Two side arms of a powered walking aid slide in one member across the wearer's back. It holds them in line while the hips twist them against each other. Datum: its mid-length on the sliding axis; x sideways, y forward, z up along the housing's wall, which leans 8 degrees forward.

- Arms: flat oval 12 x 20, corners 4.5, long side leaning 26 degrees forward of z. Their inner ends stand at x ±14, or ±44 when set widest.
- Torque: 17 N m reversing in each stride, 31 N m peak.
- Clamp jaws 18 wide press the arms from behind at x ±84. Their M4 screws pull at z 23 (550 N) and z -15.5.
- The housing's wall is at y 12.8. M4 screws come through it at (±12, -18.5), (±32, -18.5) and (±32, 18).
- A 3 mm stop screw for each arm at x ±48, from behind.
- Leads with 10.2 x 5.2 plugs leave near the middle.
- End covers start at x ±97.1.
- 600 a year.

Twist rules this part. A closed sleeve with 2 mm walls encloses about 300 mm², so 31 N m gives 31,000 / (2 x 300 x 2) = 26 MPa. The same wall slit along its length would see about 360 MPa, above the yield of 6061-T6. I therefore keep the section closed between the clamps.

A long flat-oval bore with a foot and a fin is natural work for an extrusion die. The bore is 12.5 x 20.5 mm, and the back wall 3 mm. Milling then leaves only the ears, posts and tabs that take screws; the upper ears, which take the clamp screws, are 8 mm thick, two diameters of M4 thread.

Each jaw needs a window 18.4 mm wide, which opens the section. Its inboard end runs out in a 30 degree ramp with a 6 mm root radius, because a square end would be a notch in the twisted wall. The leads leave by an 18 x 8 mm slot with round ends. Anodising gives the arms a surface to slide on.

The part in CadQuery (millimetres):

```python
"""Cross beam. It stays a closed section between the clamps, where the two hips twist it against each other."""

import math
import cadquery as cq


def sin(a):
    return math.sin(math.radians(a))


def cos(a):
    return math.cos(math.radians(a))


def tan(a):
    return math.tan(math.radians(a))


HIP_Z = 346
TUBE_SLOPE, TUBE_REACH = 34, 208  # the plane of the waist tubes, and the way along it from hip axis to slide
LUMBAR_Y, LUMBAR_Z, LEAN, WALL = -177, 446, 8, 2
FACE_AT = (23, 41)  # a point on the outer face of the housing's wall
LEVER_X = 84
TUBE_W = 12
TUBE_H = 20
TUBE_R = 4.5
SLIDE_Y, SLIDE_Z = -TUBE_REACH * cos(TUBE_SLOPE), HIP_Z + TUBE_REACH * sin(TUBE_SLOPE)
BEAM_HALF, BEAM_WALL, BEAM_BACK, BEAM_PLAY = 97, 2, 3, 0.5  # the play lies behind and under the tube
FACE_Y = (LUMBAR_Y + FACE_AT[0] - SLIDE_Y) * cos(LEAN) - (LUMBAR_Z + FACE_AT[1] - SLIDE_Z) * sin(LEAN)
FOOT_T, FOOT_Z, FOOT_W, FOOT_ROW, SHELL_BOLT, BELT_BOLT, POST_ROW, POST_W = 6, -23.5, 10, -18.5, 12, 32, 18, 11
EAR_Y, EAR_X, EAR_Z, BOLT_Z, BEAM_FRONT, BEAM_CHIN = (-0.5, 7.5), 62, (12.5, 28), 23, 10.4, (8, -2)
RAMP_X, RAMP_ANGLE, RAMP_R, EAR_FLANK = 74, 30, 6, 50  # each jaw's window runs out into the closed section in a ramp, and the ears' flanks reach past its root
THIN_TOP, THIN_BACK = ((12, BELT_BOLT - POST_W / 2), (BELT_BOLT + POST_W / 2, 56)), (15, 42)  # from and to, where the beam is milled down to its plain wall
JAW_W = 18
JAW_PLAY = 0.4
JAW_HUMP = -14
JAW_SCREW_Z = -15.5
STOP_X = 48
WIRE_WINDOW = (18, 8)


def outline(rows):
    """A sketch from corners (x, y) or (x, y, radius)."""
    points = [r[:2] for r in rows]
    sketch = cq.Sketch().polygon([*points, points[0]])
    for r in rows:
        if len(r) > 2:
            corner = cq.selectors.NearestToPointSelector((r[0], r[1], 0))
            sketch = sketch.reset().vertices(corner).fillet(r[2])
    return sketch.reset()


def rearward(y):
    """A workplane seen from behind: its z runs rearward, its y up."""
    return cq.Workplane("XZ", origin=(0, y, 0))


BELT_BOLTS = [(s * BELT_BOLT, z) for z in (FOOT_ROW, POST_ROW) for s in (1, -1)]
TILT = LEAN - TUBE_SLOPE
ON_TUBE = cq.Plane(origin=(0, 0, 0), xDir=(0, cos(TILT), sin(TILT)), normal=(1, 0, 0))  # the tube's section in the beam's
FRONT_Y = FACE_Y - WALL
FIN_GAPS, FOOT_GAPS = (list(zip([-EAR_X, *(x + w / 2 for x in bolts)], [*(x - w / 2 for x in bolts), EAR_X]))
                       for w, bolts in ((POST_W, (-BELT_BOLT, BELT_BOLT)), (FOOT_W, (-BELT_BOLT, -SHELL_BOLT, SHELL_BOLT, BELT_BOLT))))


def beam_section():
    """The extrusion: a closed sleeve round the tubes, a fin above it and a foot below, both against the housing's wall."""
    w, h = TUBE_W + BEAM_PLAY, TUBE_H + BEAM_PLAY
    back, post_top = FRONT_Y - FOOT_T, POST_ROW + 5
    sleeve = (
        cq.Workplane(ON_TUBE)
        .center(-BEAM_PLAY / 2 - (BEAM_BACK - BEAM_WALL) / 2, -BEAM_PLAY / 2)
        .box(w + BEAM_WALL + BEAM_BACK, h + 2 * BEAM_WALL, 2 * BEAM_HALF)
        .edges("|X")
        .fillet(TUBE_R + BEAM_WALL)
    )
    fin_and_foot = (
        cq.Workplane("YZ", origin=(-BEAM_HALF, 0, 0))
        .placeSketch(outline([(EAR_Y[0], 0), (EAR_Y[0], EAR_Z[1], 1), (EAR_Y[1], EAR_Z[1], 1), (FRONT_Y, post_top, 1), (FRONT_Y, FOOT_Z, 1), (back, FOOT_Z, 1), (back, -12, 4), (0, -9)]))
        .extrude(2 * BEAM_HALF)
    )
    bore = (
        cq.Workplane(ON_TUBE)
        .center(-BEAM_PLAY / 2, -BEAM_PLAY / 2)
        .box(w, h, 2 * BEAM_HALF)
        .edges("|X")
        .fillet(TUBE_R)
    )
    return (
        sleeve.union(fin_and_foot)
        .edges(cq.selectors.NearestToPointSelector((0, 0, -9)))
        .fillet(1.5)  # the groove between sleeve and foot
        .cut(bore)
    )


def beam_trims():
    """What is milled off the extrusion, seen from behind: the fin but for two ears and two posts, and the foot but for two ears and four tabs."""
    mouth = lambda x: x + math.copysign((36 - EAR_Z[0]) * tan(EAR_FLANK), x) if abs(x) == EAR_X else x
    return [outline([(mouth(x0), up * 36), (x0, up * EAR_Z[0], 4.5), (x1, up * EAR_Z[0], 4.5), (mouth(x1), up * 36)]) for up, gaps in ((1, FIN_GAPS), (-1, FOOT_GAPS)) for x0, x1 in gaps]


def on_ramp(s, y):
    return s * (RAMP_X - (EAR_Y[0] - y) / tan(RAMP_ANGLE)), y


def beam_ramp(s):
    """The run-out of a jaw's window, seen from above."""
    return outline([on_ramp(s, JAW_HUMP), (*on_ramp(s, EAR_Y[0]), RAMP_R), (s * LEVER_X, EAR_Y[0]), (s * LEVER_X, JAW_HUMP)])


def on_back():
    """On the beam's rear flat, with z pointing out of it."""
    depth = TUBE_W / 2 + BEAM_PLAY + BEAM_BACK
    return cq.Workplane(cq.Plane(origin=(0, -depth * cos(TILT), -depth * sin(TILT)), xDir=(1, 0, 0), normal=(0, -cos(TILT), -sin(TILT))))


BEAM_THREADS = BELT_BOLTS + [(s * x, z) for x, z in ((SHELL_BOLT, FOOT_ROW), (LEVER_X, BOLT_Z), (LEVER_X, JAW_SCREW_Z)) for s in (1, -1)]

beam = beam_section()
beam = beam.cut(rearward(20).placeSketch(*beam_trims()).extrude(40))

# The windows for the jaws and the backs of the posts
beam = beam.cut(rearward(EAR_Y[0]).pushPoints([(LEVER_X, 0), (-LEVER_X, 0)]).rect(JAW_W + JAW_PLAY, 48).extrude(20))
beam = beam.cut(rearward(FRONT_Y - FOOT_T).center(0, EAR_Z[0] + 12).rect(100, 24).extrude(FRONT_Y - FOOT_T + 20))
for s in (1, -1):
    beam = beam.cut(cq.Workplane("XY", origin=(0, 0, -EAR_Z[1])).placeSketch(beam_ramp(s)).extrude(2 * EAR_Z[1]))

# Its front is faced back between the clamps, deeper under the bore, and in front of the ears
half = EAR_Z[0]
waist = outline([(-EAR_X, -half, 4.5), (EAR_X, -half, 4.5), (EAR_X, half, 4.5), (-EAR_X, half, 4.5)])
chins = [outline([(x0, -24), (x0, BEAM_CHIN[1], 4.5), (x1, BEAM_CHIN[1], 4.5), (x1, -24)]) for x0, x1 in FOOT_GAPS]
beam = beam.cut(rearward(20).placeSketch(waist).extrude(20 - BEAM_FRONT))
beam = beam.cut(rearward(20).placeSketch(*chins).extrude(20 - BEAM_CHIN[0]))
beam = beam.cut(rearward(20).pushPoints([(s * LEVER_X, half + 12) for s in (1, -1)]).rect(58, 24).extrude(20 - EAR_Y[1]))

# Its top and back are thinned between the leads' window, the posts and the stop screws
top, (near, far) = TUBE_H / 2 + BEAM_WALL, THIN_BACK
tops = [outline([(s * x0, 26), (s * x0, top, 4.5), (s * x1, top, 4.5), (s * x1, 26)]) for x0, x1 in THIN_TOP for s in (1, -1)]
beam = beam.cut(on_back().placeSketch(*tops).extrude(-(TUBE_W + 5)))
beam = beam.cut(on_back().pushPoints([(s * (near + far) / 2, 0) for s in (1, -1)]).rect(far - near, 26).extrude(-(BEAM_BACK - BEAM_WALL)))

beam = beam.cut(on_back().slot2D(*WIRE_WINDOW).extrude(-BEAM_BACK - 2))
beam = beam.cut(on_back().workplane(offset=1).pushPoints([(STOP_X, 0), (-STOP_X, 0)]).circle(3 / 2).extrude(-BEAM_BACK - 3))
beam = beam.cut(rearward(-1).pushPoints(BEAM_THREADS).circle(4 / 2).extrude(-21))

result = beam
```
